Two buoyant blocks sit high in the rear of a flooded pool robot, so that it stays upright while it sinks. We need 20,000 a year.
- Each lifts at least 0.45 N in fresh water and goes on doing so after seasons at 2 m depth in chlorinated water.
- Each sits on a round post that hangs from the body: 12 mm across at its lower end, 13 mm across 44 mm higher up. It is fitted from below by hand and must not slide off when the robot is shaken or dropped into the water.
- From the post's axis there is free room of 22 mm toward the middle and outward, 24 mm to the front and rear, and 46 mm up from the post's lower end.
- The same part serves left and right.

To lift 0.45 N a block must displace some 46 cm³ beyond its own weight. I use closed-cell foam, which doesn't soak, expanded in a shut mould. A block 36 x 44 x 44 mm with its post hole has about 60 cm³. At 0.11 g/cm³ it weighs 7 g and lifts 0.52 N.

The hole does the fastening. It starts at 11 mm and widens upward as the post does, so the foam is stretched by about 1 mm over its whole length and grips without clip or glue. The sides taper by 1.5 degrees to leave the mould, and the corners are rounded to 6 mm. The block is symmetrical, so one mould serves both sides. How much lift is left after long soaking at depth is to be tested.

The part in build123d (millimetres):

```python
"""Float."""

from math import radians, tan
from build123d import *

DRAFT = 0.7
LEAN = tan(radians(DRAFT))
FLOAT = (36, 44, 44)
FLOAT_POST = 12


def peg(at, way, length, d, flare=0):
    """A round of diameter d at `at`, which runs along `way` and widens (flare 1) or narrows (-1) by the draft."""
    plane = Plane(at, z_dir=way)
    return Solid.make_cone(d / 2, d / 2 + flare * LEAN * length, length, plane) if flare else Solid.make_cylinder(d / 2, length, plane)


UP = (0, 0, 1)

with BuildPart() as foam:
    with BuildSketch():
        RectangleRounded(*FLOAT[:2], 6)
    extrude(amount=FLOAT[2], taper=1.5)
    add(peg((0, 0, 0), UP, FLOAT[2], 0.92 * FLOAT_POST, 1), mode=Mode.SUBTRACT)

result = foam.part
```
